Inside the sheet-metal housing of a robot's carriage, wiring fills the space up to 160 mm above the floor. This part covers the wiring and ties the two side walls together near the top. The side walls' inside faces are 170 mm apart; the rear wall's inside face is 305.5 mm behind the housing's front, and its corner has an inside radius of 4 mm. The shelf's upper face lies 186 mm above the underside of the housing's 5 mm floor. Fitters will rest tools on it, so allow 100 N at its front edge. The maker builds 200 housings a year.

A flat sheet 170 mm wide would tie the walls but sag at its free front edge. So the shelf is laser-cut from 2.5 mm DC01 and its front edge is folded down by 16 mm. The lip ends 170 mm above the floor's underside, which is 165 mm above the floor and 5 mm clear of the wiring.

With 100 N at mid-width the moment is 100 x 170 / 4 = 4,250 N mm. The lip alone has a section modulus of 107 mm³, which gives 40 MPa.

The shelf is 235 mm deep and starts 65 mm behind the housing's front. It thus ends at 300 mm, just before the rear corner's bend begins, so its square corner needs no trimming. Its sides reach both walls, so it can be welded to them. Two 5.5 mm holes lie near the front edge.

The model, in FreeCAD:

```python
"""Housing shelf.

y runs back from the shelf's front edge, which lies 65 behind the housing's front; z = 0 is the shelf's upper face; x = 0 lies 87.5 from the left wall's inside face.
"""

import math

import FreeCAD as App
import Part
from FreeCAD import Vector

HOUSING_X = (-90, 85)
HOUSING_L = 308
HOUSING_T = 2.5
HOUSING_BEND = 4
SHELF_START = 65
SHELF_LIP = 16


def disc(d, x, y, z0, z1):
    return Part.makeCylinder(d / 2, abs(z1 - z0), Vector(x, y, min(z0, z1)))


def folded(x, length, lip, t, r):
    """The section of a folded sheet, in the plane at x: the outer face runs along z = 0 and down y = 0; r is the inside radius."""
    outer = r + t
    c = math.sqrt(0.5)

    def point(y, z):
        return Vector(x, y, z)

    def bend(radius):
        return point(outer - radius * c, -outer + radius * c)

    back_top, back_bottom = point(length, 0), point(length, -t)
    lip_front, lip_back = point(0, -lip), point(t, -lip)
    outer_top, outer_front = point(outer, 0), point(0, -outer)
    inner_top, inner_front = point(outer, -t), point(t, -outer)
    edges = [
        Part.LineSegment(back_top, outer_top),
        Part.Arc(outer_top, bend(outer), outer_front),
        Part.LineSegment(outer_front, lip_front),
        Part.LineSegment(lip_front, lip_back),
        Part.LineSegment(lip_back, inner_front),
        Part.Arc(inner_front, bend(r), inner_top),
        Part.LineSegment(inner_top, back_bottom),
        Part.LineSegment(back_bottom, back_top),
    ]
    return Part.Face(Part.Wire([e.toShape() for e in edges]))


left, right = HOUSING_X[0] + HOUSING_T, HOUSING_X[1] - HOUSING_T
section = folded(left, HOUSING_L - 2 * HOUSING_BEND - SHELF_START, SHELF_LIP, HOUSING_T, HOUSING_T)
shelf = section.extrude(Vector(right - left, 0, 0))
for x, y in ((left + 14, 18), (-20, 18)):
    shelf = shelf.cut(disc(5.5, x, y, -HOUSING_T, 0))

result = shelf
Part.show(result)
```
